Please design the door that closes the battery bay under a radio-controlled toy; 200,000 a year. Datum: middle of the opening, on the toy's underside; x rearward, z up.

- Opening: 45.8 x 57.0 mm (x by y).
- Three AA cells lie along y at x -15, 0 and 15, axes at z 8.8, up to 14.5 mm thick. Contacts hang down to z 5.6 at both ends.
- Front wall: slots 4.2 wide at y -26, -11 and 26, open from the underside up to z 5.1. Beyond x -24.6 a 1.5 mm chassis floor can be hooked from above; free to x -26.
- Finger recess ahead of the opening, to x -30.5, y 8.6 to 22.6: cover it.
- Rear: captive M2.5 screw at (26, 0), head 5 x 2.1, its seat at z 2.1; retaining washer 5 x 0.5. Its pocket has a half width of 4.1, reaches x 30.1 and is 4.1 deep.

Dropped, the cells (69 g at 100 g) push with 70 N. The screw must stay in the door.

The door must hold 70 N yet leave the cells their room. A 14.5 mm cell comes down to 1.55 mm above the underside, so the floor can be only 1.5 thick. Stiffness comes from a rim 1.2 wide and 4.1 high, and from two cross ribs in the valleys between the cells, where they can rise to 4.6.

It is moulded in ABS and parted on its outer face, except at the tabs, where the parting must step up 1.6 mm to their undersides. Below them the front face's own draft of 1 degree would run the wrong way and catch by 0.03 mm, so these three patches start 0.05 mm further out and lean 1 degree the other way; the slots leave 1.8 mm before them. Three tabs, 3.6 wide and 2.5 high, reach 1.3 mm over the chassis floor. At half the load they shear at 35 / (3 x 3.6 x 2.5) = 1.3 MPa. Loaded at their tips, 3.2 mm out, they bend at 35 x 3.2 / (3 x 3.6 x 2.5² / 6) = 10 MPa; ABS yields at some 40.

The tray is worse off. Between tabs and screw it bends with 35 x 26 - 23.3 x 15 = 560 N mm. Floor and side rims have 44 mm⁴, which gives 560 x 3.2 / 44 = 41 MPa at the rim's crest, about the yield. The floor alone would bear 560 / (56.6 x 1.5² / 6) = 26 MPa, so the door should hold, but the rim may stay bent. A tongue covers the finger recess, 0.2 short of its edge.

At the rear a lug holds the screw. A 5.4 mm cup sinks the head, a 2.7 hole passes the thread, and a 5.2 recess on the inside takes the washer, with a 1.4 mm web between. The door's sag under the full load is still to be tested, and with it whether the door springs back.

The part in build123d (millimetres):

```python
"""Battery door. A ribbed tray, with three tabs in front, a tongue over the finger's scoop and a cup for the screw behind.
The brief's datum lies at (18.5, 0, 4.4) here."""

from math import atan2, copysign, cos, radians, tan
from build123d import *

def rect(x0, x1, y0, y1, r=0):
    return [(x0, y0, r), (x1, y0, r), (x1, y1, r), (x0, y1, r)]


DRAFT = 1
FLOOR_Z, FLOOR_TOP = 4.4, 5.9
CELL_X = (3.5, 18.5, 33.5)
VALLEYS = [(a + b) / 2 for a, b in zip(CELL_X, CELL_X[1:])]
BAY_X = (-4.2, 41.2)
BAY_Y = 28.3
BAY_SCREW, BAY_SEAT_Z, EAR_R = (44.5, 0), 8.5, 3.9
BAY_TABS, BAY_TAB_W, BAY_RIB = (-26, -11, 26), 3.6, 1.2
SCOOP = (-5, 15.6)
SCOOP_R = 7
CAPTIVE_D = 2.5
CAPTIVE_Z = 6.5
RETAINER_D = 5
RETAINER_T = 0.5
RETAINER_Z = BAY_SEAT_Z - RETAINER_T - 0.1


def side(y=0):
    """The side view at y: it is drawn in (x, z), and its heights run toward -y."""
    return Plane.XZ.offset(-y)


def contour(corners, z=0, inset=0):
    """A closed wire through corners (x, y) or (x, y, radius), moved inward by inset."""
    spots = [Vector(c[0], c[1], z) for c in corners]
    hand = copysign(1, sum(a.cross(b).Z for a, b in zip(spots, spots[1:] + spots[:1])))
    bends = []
    for k, (spot, corner) in enumerate(zip(spots, corners)):
        come, go = (spot - spots[k - 1]).normalized(), (spots[(k + 1) % len(spots)] - spot).normalized()
        turn = atan2(come.cross(go).Z, come.dot(go))
        left = Vector(0, 0, 1).cross(come + go).normalized()
        spot = spot + left * (hand * inset / cos(turn / 2))
        radius = max(corner[2] - inset * hand * copysign(1, turn), 0.2) if corner[2:] and corner[2] else 0
        back = radius * tan(abs(turn) / 2)
        bends.append((spot - come * back, spot + left * copysign(radius / cos(turn / 2) - radius, turn), spot + go * back))
    edges = []
    for (start, middle, end), following in zip(bends, bends[1:] + bends[:1]):
        if (end - start).length > 1e-6:
            edges.append(Edge.make_three_point_arc(start, middle, end))
        edges.append(Edge.make_line(end, following[0]))
    return Wire(edges)


def slab(corners, z0, z1, draft=DRAFT, at=Plane.XY, inset=0):
    """An outline drawn at z0 and extruded to z1; it narrows on its way by the draft."""
    lean = abs(z1 - z0) * tan(radians(draft))
    if not draft:
        return Solid.extrude(Face(at * contour(corners, z0, inset)), at.z_dir * (z1 - z0))
    return Solid.make_loft([at * contour(corners, z0, inset), at * contour(corners, z1, inset + lean)], ruled=True)


def rod(spot, d, z0, z1, draft=0, at=Plane.XY):
    """A round of diameter d at z0 that runs to z1 and narrows by the draft."""
    start = Plane(at.from_local_coords((*spot, z0)), at.x_dir, at.z_dir * copysign(1, z1 - z0))
    if not draft:
        return Solid.make_cylinder(d / 2, abs(z1 - z0), start)
    return Solid.make_cone(d / 2, d / 2 - abs(z1 - z0) * tan(radians(draft)), abs(z1 - z0), start)


def cut(*solids):
    add(list(solids), mode=Mode.SUBTRACT)


def pad(corners, z0, z1, draft=DRAFT, at=Plane.XY, inset=0):
    add(slab(corners, z0, z1, draft, at, inset))


def pocket(corners, z0, z1, draft=DRAFT, at=Plane.XY, inset=0):
    cut(slab(corners, z0, z1, draft, at, inset))


def holes(spots, d, z0, z1, draft=0, at=Plane.XY):
    cut(*(rod(spot, d, z0, z1, draft, at) for spot in spots))


def across(corners, y0=-70, y1=70, draft=0, inset=0):
    """A side-view outline extruded from y0 to y1."""
    return slab(corners, -y0, -y1, draft, side(), inset)


def scoop(grow=0):
    (x, y), r = SCOOP, SCOOP_R + grow
    return [(BAY_X[0] + 1, y + r), (x - r, y + r, r - 0.5), (x - r, y - r, r - 0.5), (BAY_X[0] + 1, y - r)]


def bay_ear(grow=0):
    x, r = BAY_SCREW[0], EAR_R + grow
    return [(BAY_X[1] - 1, -r), (x + r, -r, r - 0.5), (x + r, r, r - 0.5), (BAY_X[1] - 1, r)]


front, back = BAY_X
tray = rect(front, back, -BAY_Y, BAY_Y, 0.6)
with BuildPart() as door:
    for outline in (tray, scoop(-0.2), bay_ear()):
        pad(outline, FLOOR_Z, BAY_SEAT_Z)
    pocket(tray, BAY_SEAT_Z, FLOOR_TOP, inset=BAY_RIB)
    cut(slab(scoop(-0.2), BAY_SEAT_Z, FLOOR_TOP, inset=BAY_RIB) - slab(rect(front, back, -BAY_Y, BAY_Y), FLOOR_Z, BAY_SEAT_Z))
    add([slab(rect(x - 0.8, x + 0.8, 0.5 - BAY_Y, BAY_Y - 0.5), FLOOR_TOP, BAY_SEAT_Z + 0.5, 3) for x in VALLEYS])
    under, patch = FLOOR_TOP + 0.1, front - 0.05  # the parting steps up to a tab's underside, so the patch below it leans outward on its way up
    tab = [(front + 0.6, FLOOR_Z), (front + 0.6, BAY_SEAT_Z), (front - 2.2, BAY_SEAT_Z), (front - 3.2, FLOOR_TOP + 1.2), (front - 3.2, under),
           (patch - (under - FLOOR_Z) * tan(radians(DRAFT)), under), (patch, FLOOR_Z)]
    add([across(tab, y - BAY_TAB_W / 2, y + BAY_TAB_W / 2) for y in BAY_TABS])
    holes([BAY_SCREW], 2 * (EAR_R - BAY_RIB), FLOOR_Z, CAPTIVE_Z, DRAFT)
    holes([BAY_SCREW], CAPTIVE_D + 0.2, CAPTIVE_Z, BAY_SEAT_Z)
    holes([BAY_SCREW], RETAINER_D + 0.2, RETAINER_Z, BAY_SEAT_Z, -DRAFT)

result = door.part
```
